Two steel rings, 294 and 250 mm across and 890 mm apart, are the ends of a robot's welded upper arm. Two edge bars join them; their inner faces lie 131 mm either side of the centre line at the large ring's axis and close in by 3° each. This part closes the arm's outer side between rings and bars, so that the arm resists twist. The arm also bends in this part's plane with up to 4,000 N m. A belt pulley of 75 mm diameter sits behind it, 242 mm from the large ring's axis, and must be reached for service under a removable cover 162 mm across. 150 arms are made a year.

A closed box needs a continuous sheet welded to both rings and both bars, so I cut one piece of 5 mm S355 by laser. Its long edges follow the bars, from 254 mm width at the large ring to 178 mm at the small one. Its ends are arcs of 294 and 250 mm diameter that fit round the rings.

A 130 mm window over the pulley lets fingers and a key in beside it. It leaves 53 mm of sheet on each side and 30 mm to the large ring. Even if this sheet took all the bending alone, its second moment there is 5 × (236.6³ − 130³) / 12 = 4.6 × 10⁶ mm⁴, and the stress is 103 MPa. Four M5 threads on a 148 mm circle hold the cover. They are tapped straight into the sheet, so no nuts are needed inside the closed arm.

The model, in CadQuery:

```python
"""Outer skin."""

import math
import cadquery as cq

ARM_L = 890
ARM_BELT_CENTRES = 648

SHOULDER_HUB_D = 294
ELBOW_HUB_D = 250
ARM_HALF = 141
ARM_TAPER = 3
EDGE_T = 10
OUTER_SKIN_T = 5
MOTOR_3_X = ARM_L - ARM_BELT_CENTRES
SERVICE_WINDOW = 130
SERVICE_PCD = 148
SERVICE_SCREW = 5


def skin_outline():
    half = [ARM_HALF - EDGE_T / math.cos(math.radians(ARM_TAPER)) - x * math.tan(math.radians(ARM_TAPER)) for x in (0, ARM_L)]
    return [(0, -half[0]), (ARM_L, -half[1]), (ARM_L, half[1]), (0, half[0])]


result = (
    cq.Workplane("XY")
    .polyline(skin_outline())
    .close()
    .extrude(OUTER_SKIN_T)
    .faces(">Z")
    .workplane(origin=(0, 0, 0))
    .pushPoints([(0, 0)])
    .hole(SHOULDER_HUB_D)
    .pushPoints([(ARM_L, 0)])
    .hole(ELBOW_HUB_D)
    .pushPoints([(MOTOR_3_X, 0)])
    .hole(SERVICE_WINDOW)
    .faces(">Z")
    .workplane(origin=(MOTOR_3_X, 0, 0))
    .polarArray(SERVICE_PCD / 2, 45, 360, 4)
    .hole(SERVICE_SCREW)
)
```
